- Front door of a robot vacuum's dust bin, with the dirt inlet. The owner opens it to empty the bin.
- Datum: floor z = 0, wheel axle y = 0, centreline x = 0; front is -y.
- Bin: x = ±105.5, z = 17.5 to 76. Its rim runs down y = -20.5, then along y + z = 51.3, then down y = 23, with foam 1.7 mm thick along y.
- Inlet: a trapezoid of 76 (bottom) and 56 (top) by 18 mm, square to the plane y + z = 44, centred at y = -0.5. A soft lip just outside its edge stands 2.9 mm off that plane.
- Hinge: 2 mm pins at y = 21, z = 15.1, x = ±45; bin lugs 4.2 to 7 mm to each side of those centres. Opens 189 degrees.
- Latch: a springy tongue above, its underside at z = 77, with a window x = ±7.3, y = -24.4 to -19.
- 2,200 Pa of suction inside. The dirt level must be visible. 300,000 a year.

The bin's mouth is folded, so the door is one folded plate: upright, 45 degrees, upright. I mould it in smoky clear PC, which shows the dirt and takes being dropped.

It is 2.8 mm thick along y, which leaves 1.2 mm for the 1.7 mm foam, a squeeze of 29 %. On the slope that makes 2 mm of real wall. Suction pulls it shut with up to 211 × 58.5 × 0.0022 = 27 N, so the latch only holds it when the fan is off.

The sloping face stops 2.3 mm from the bay's plane. The 2.9 mm lip is pressed by 0.6 mm as the bin comes down.

Two knuckles, 8 mm wide with 2.2 mm bores, turn on the pins between the bin's lugs, and notches beside them clear those lugs. At the top a barb 14 mm wide snaps into the tongue's window; it rises as the door swings shut, so its crest lifts the tongue over the last millimetre, and the ramp at its rear stays clear.

The part in OpenSCAD (millimetres):

```openscad
// Bin door.

$fn = 96;

DRAFT = 0.6;
SIDES = [1, -1];  // left, right
DECK = 76;
BAY_SLOPE = 44;
PORT_Y = -0.5;
PORT_TOP = 56;
PORT_BOTTOM = 76;
PORT_H = 18;
PORT_R = 2.5;
BIN_HALF = 105.5;
BIN_FRONT = -24.5;
BIN_BACK = 51;
BIN_BOTTOM = 18;
BIN_R = 4.5;
DOOR_FOOT_Y = 19;
BIN_HINGE = [45, 21, 15.1];
DOOR_T = 2.8;

hx = BIN_HINGE[0];
hy = BIN_HINGE[1];
hz = BIN_HINGE[2];

module rect(x0, x1, y0, y1) {
    translate([min(x0, x1), min(y0, y1)])
        square([abs(x1 - x0), abs(y1 - y0)]);
}

// A section in y and z, run from x0 to x1.
module across(x0, x1) {
    translate([x0, 0, 0])
        rotate([90, 0, 90])
            linear_extrude(x1 - x0)
                children();
}

// A section in x and z, run from y0 to y1.
module aft(y0, y1) {
    translate([0, y1, 0])
        rotate([90, 0, 0])
            linear_extrude(y1 - y0)
                children();
}

// The trapezoid of the suction port, its corners cut off, as seen from the front.
module port() {
    low = PORT_BOTTOM / 2;
    high = PORT_TOP / 2;
    h = PORT_H / 2;
    lean = atan2(PORT_H, low - high);
    low_cut = PORT_R / tan(lean / 2);
    high_cut = PORT_R * tan(lean / 2);
    half = [
        [low - low_cut, -h],
        [low - low_cut * cos(lean), -h + low_cut * sin(lean)],
        [high + high_cut * cos(lean), h - high_cut * sin(lean)],
        [high - high_cut, h]
    ];
    translate([0, BAY_SLOPE - PORT_Y + 2.3 / sqrt(2)])
        scale([1, 1 / sqrt(2)])
            polygon(concat(half, [for (i = [3:-1:0]) [-half[i][0], half[i][1]]]));
}

// The door's outer face in y and z, or a face so much further back.
function door_line(shift) =
    let (slope = BAY_SLOPE + 2.3 * sqrt(2))
    [
        [BIN_FRONT + shift, 90],
        [BIN_FRONT + shift, slope - BIN_FRONT],
        [DOOR_FOOT_Y + shift, slope - DOOR_FOOT_Y],
        [DOOR_FOOT_Y + shift, 0]
    ];

module door_layer(front, back) {
    back_line = door_line(back);
    across(-120, 120)
        polygon(concat(door_line(front), [for (i = [3:-1:0]) back_line[i]]));
}

// The bin's walls narrow toward its back.
module bin_tube() {
    depth = BIN_BACK - BIN_FRONT;
    hull()
        for (side = SIDES, z = [BIN_BOTTOM - 0.5 + BIN_R, DECK - BIN_R])
            translate([side * (BIN_HALF - BIN_R), BIN_FRONT, z])
                rotate([-90, 0, 0])
                    cylinder(h = depth, r1 = BIN_R, r2 = BIN_R - depth * tan(DRAFT));
}

module knuckle() {
    translate([hy, hz])
        circle(d = 4.4);
    rect(DOOR_FOOT_Y, DOOR_FOOT_Y + DOOR_T, hz, BIN_BOTTOM + 1);
}

module barb() {
    polygon([
        [BIN_FRONT + 0.2, DECK - 1],
        [BIN_FRONT + 0.2, DECK + 1.75],
        [BIN_FRONT + 0.8, DECK + 1.75],
        [BIN_FRONT + DOOR_T, DECK + 0.5],
        [BIN_FRONT + DOOR_T, DECK - 1]
    ]);
}

difference() {
    union() {
        intersection() {
            bin_tube();
            door_layer(0, DOOR_T);
        }
        for (side = SIDES)
            across(side * hx - 4, side * hx + 4)
                knuckle();
        across(-7, 7)
            barb();
    }

    // Gaps beside the knuckles
    for (side = SIDES, way = SIDES)
        aft(15, 25)
            rect(side * hx + way * 4, side * hx + way * 7.3, 10, hz + 2.9);

    // Suction port
    aft(-20, 15)
        port();

    // Hinge pin
    across(-hx - 5, hx + 5)
        translate([hy, hz])
            circle(d = 2.2);
}
```
